Two cables plug into a robot's forearm, and their wires go on into its tube. This box holds the two sockets and shelters the wires.

- Tube: 38 mm square. The box sits on its left face, on a gasket 0.8 mm thick when squeezed.
- In that face: a 16 mm cable hole on the centre line; two M3 rivet nuts 57 mm apart, 10 mm below the centre line, the hole midway between them.
- Sockets: two M12 × 1 panel sockets, 17 and 12 ways, facing left, with 15 mm hexagons. Their angled plugs point away from each other along the arm.
- A flat lid, 2 mm thick, closes the box on top, about level with the tube's upper face.
- The wires must be reachable with the sockets in place.
- Rain, washing down, knocks against door frames.
- 100 a year.

The box takes knocks, and its sockets need threads that seal, so I mill it from solid 6061. Bent sheet would need welded corners and nuts behind the panel.

It is 66 mm long, 34 high and 31.2 deep, and opens upward for access to the wires. The pocket is 50 mm long, with 5.5 mm corners for a stout cutter. The side walls are 3 mm, enough for three turns of the sockets' fine thread, and the floor is 2 mm.

The ends are 8 mm thick because the screws live there. Two long M3 screws run right through the box into the rivet nuts and pull it on to its gasket. The lid's four blind threads come down from above in the same ends and stop well short of them. No fixing screw enters the wire space. The sockets stand 24 mm apart, so their hexagons clear each other by at least 6 mm, and a 16 mm hole in the back meets the one in the tube.

The part in build123d (millimetres):

```python
"""Junction box. On the forearm's left, open at the top.

x runs along the forearm from the elbow's axis, y up and z to the right; the tube's centre line is y = 31, z = 0.
So the box opens toward +y, and the direction named UP (+z) points from the sockets to the tube."""

from types import SimpleNamespace as Sizes
from build123d import *

RIGHT = (1, 0, 0)
FORE = (0, 1, 0)
AFT = (0, -1, 0)
UP = (0, 0, 1)
DOWN = (0, 0, -1)
SIDES = (1, -1)
PITCH = {2: 0.4, 2.5: 0.45, 3: 0.5, 4: 0.7, 5: 0.8, 6: 1.0, 8: 1.25}  # ISO 261 coarse
CLEAR = {2: 2.4, 2.5: 2.9, 3: 3.4, 4: 4.5, 5: 5.5, 6: 6.6}  # ISO 273 medium
B6802 = (15, 24, 5)
B71800 = (10, 19, 5)
SMALL = Sizes(name="Small", module=1.25, teeth=28, worm=15, centres=25, thread=16, face=10, bar=16, shaft=15, hexagon=12, screw=3,
              bearing=B6802, plain=False, seal=(15, 21, 3), thrust=B71800, nose=B71800, room=20, width=36, chamber=39, barrel=48, lid=2.5, lid_screw=2.5,
              front=25, rear=61, plug=21, motor_shaft=6, flange=4, flange_tap=7, magnet_z=-5, probe_z=-7.8, probe_long=50, rim_ends=(0, -8), end_play=0.1)
WRIST_MOTOR = Sizes(d=28, long=108, boss=14, pcd=22, screw=3, shaft=6, out=18)
WRIST_BOX = Sizes(name="Wrist", g=SMALL, motor=WRIST_MOTOR, watts=30, torque=2.6, rpm=75, brake=True, housing="Wrist housing",
                  tube=38, wall=2, square=33.8, corner=13, probe=14, top=-1, travel=65)
GASKET_T = 1
SQUEEZE = 0.2
GASKET = GASKET_T * (1 - SQUEEZE)
LID_T = 2
FORE_OFFSET = 31
JUNCTION, JUNCTION_OUT, JUNCTION_SOCKETS = (84, 150), 51, (105, 129)  # along the forearm, and to its left
JUNCTION_NUTS = (57, -10)


def at(point, way=UP, x=None):
    """A place whose z axis points the given way."""
    return Plane(point, x_dir=x or (FORE if abs(Vector(way).X) > 0.999 else Vector(way).cross(Vector(RIGHT)).cross(Vector(way))), z_dir=way).location


def block(xs, ys, zs, r=0, axis=Axis.Z, mode=Mode.ADD):
    """A box between two x, two y and two z, its edges along the axis rounded."""
    with BuildPart(mode=Mode.PRIVATE) as box:
        with Locations(tuple(sum(v) / 2 for v in (xs, ys, zs))):
            Box(*(abs(v[1] - v[0]) for v in (xs, ys, zs)))
        if r:
            fillet(box.edges().filter_by(axis), r)
    add(box.part, mode=mode)


def boss(points, way, d, length, mode=Mode.ADD):
    with Locations(*(at(p, way) for p in points)):
        Cylinder(d / 2, length, align=(Align.CENTER, Align.CENTER, Align.MIN), mode=mode)


def drill(points, way, d, depth):
    boss(points, way, d, depth, Mode.SUBTRACT)


def blind(points, way, d, depth):
    """Holes that end in the drill's point."""
    with BuildSketch(Plane.XZ, mode=Mode.PRIVATE) as section:
        Polygon((0, 0), (d / 2, 0), (d / 2, depth), (0, depth + 0.3 * d), align=None)
    with Locations(*(at(p, way) for p in points)):
        add(Solid.revolve(section.sketch.face(), 360, Axis.Z), mode=Mode.SUBTRACT)


def tap(points, way, d, depth):
    """Blind tapped holes: the tap drill goes two pitches further."""
    drill(points, way, d, depth)
    blind(points, way, d - PITCH[d], depth + 2 * PITCH[d])


def corners_of(middle, size, inset):
    return [(middle[0] + a * (size[0] / 2 - inset), middle[1] + b * (size[1] / 2 - inset)) for a in SIDES for b in SIDES]


def span(middle, size):
    return middle - size / 2, middle + size / 2


def junction_screws(z):
    return [(x, FORE_OFFSET + JUNCTION_NUTS[1], z) for x in span(sum(JUNCTION) / 2, JUNCTION_NUTS[0])]


def junction_size():
    return JUNCTION[1] - JUNCTION[0], JUNCTION_OUT - WRIST_BOX.tube / 2 - GASKET


half, (long, deep) = WRIST_BOX.tube / 2, junction_size()
top, back, middle = FORE_OFFSET + half - LID_T, deep - JUNCTION_OUT, (sum(JUNCTION) / 2, deep / 2 - JUNCTION_OUT)
with BuildPart() as box:
    block(JUNCTION, (FORE_OFFSET - half + 2, top), (-JUNCTION_OUT, back), 3, Axis.Y)
    block(span(middle[0], long - 16), (FORE_OFFSET - half + 4, top), span(middle[1], deep - 6), 5.5, Axis.Y, Mode.SUBTRACT)
    drill([(x, FORE_OFFSET, -JUNCTION_OUT) for x in JUNCTION_SOCKETS], UP, 12, 5)  # M12 x 1 panel sockets
    drill([(middle[0], FORE_OFFSET, back)], DOWN, 16, 4)
    drill(junction_screws(back), DOWN, CLEAR[3], deep)
    tap([(x, top, z) for x, z in corners_of(middle, (long, deep), 4.5)], AFT, 3, 7)

result = box.part
```
